Each motor needs 180 of these sheets, or 1,800,000 a year, to build the 90 mm stack that guides the flux of a servo motor and holds its coils. On one axis, the stack surrounds an eight-pole rotor of 61 mm diameter and is shrunk into a 100 mm aluminium bore that is heated to 200 °C for fitting and runs at up to 100 °C; a 4 mm pin standing 1.25 mm into the bore at the top sets its angle. Twelve coils of 29 turns of 1.18 mm wire, one on each tooth, are wound in place by a needle that needs a 2.2 mm lane, and the stack must resist 18 N m.

A progressive die stamps the sheets from 0.5 mm M400-50A. The outside is 100.15 mm: the 0.15 mm of grip outlasts the running heat, since aluminium gains only 0.0011 mm per degree on steel at this size. The grip depends on the die, so the outside is held to js7.

A 62.4 mm bore leaves 0.7 mm of air round the rotor. Teeth are 8 mm wide, and the yoke behind the slots is 4.5 to 5 mm, because a tooth's flux parts both ways there. The slots run from radius 33 to 45, about 151 mm² each. Two coil sides hold 63 mm² of copper, a 42 % fill that leaves room for insulation and the needle. The 2.6 mm mouth passes the needle.

Four round notches behind teeth keep the weld seams below the outside. A keyway 4.3 mm wide and 2 mm deep clears the pin.

The part in CadQuery (millimetres):

```python
"""Stator lamination."""

import math
import cadquery as cq

BORE = 100
SHEET = 0.5
SLOTS = 12
STATOR_BORE, WELD_NOTCH_D = 62.4, 3
STATOR_GRIP = 0.15  # the housing is shrunk on at 200 C; the least grip, 0.115, lasts to 120 C
STATOR_KEYWAY_W = 4.3
STATOR_KEYWAY_H = 2
TOOTH_W, SLOT_FROM, SLOT_TO, SLOT_MOUTH, SLOT_R = 8, 33, 45, 2.6, 0.5


def slot_half_width(r):
    """Half width of a slot at r along its middle line."""
    half = math.pi / SLOTS
    return r * math.tan(half) - TOOTH_W / 2 / math.cos(half)


def slot_corners():
    a, b = SLOT_FROM, SLOT_TO
    return [(a, -slot_half_width(a)), (b, -slot_half_width(b)), (b, slot_half_width(b)), (a, slot_half_width(a))]


def slot_outline():
    m, r = SLOT_MOUTH / 2, STATOR_BORE / 2 - 1
    return [(r, -m), (SLOT_FROM, -m), *slot_corners(), (SLOT_FROM, m), (r, m)]


def slotted_ring(d, bore):
    ring = cq.Workplane("XY").circle(d / 2).circle(bore / 2).extrude(SHEET)
    slot = (
        cq.Workplane("XY")
        .polyline(slot_outline())
        .close()
        .extrude(SHEET)
        .edges("|Z")
        .filter(lambda e: abs(e.Center().y) > SLOT_MOUTH)
        .fillet(SLOT_R)
    )
    for i in range(SLOTS):
        ring = ring.cut(slot.rotate((0, 0, 0), (0, 0, 1), (i + 0.5) * 360 / SLOTS))
    return ring


# notches for the weld seams, behind four teeth
notches = (
    cq.Workplane("XY")
    .polarArray(BORE / 2, 360 / SLOTS, 360, 4)
    .circle(WELD_NOTCH_D / 2)
    .extrude(SHEET)
)

# keyway for the pin, behind the top tooth
keyway = (
    cq.Workplane("XY")
    .center(0, BORE / 2)
    .rect(STATOR_KEYWAY_W, 2 * STATOR_KEYWAY_H)
    .extrude(SHEET)
    .edges("|Z")
    .fillet(0.3)
)

sheet = slotted_ring(BORE + STATOR_GRIP, STATOR_BORE).cut(notches).cut(keyway)

result = sheet
```
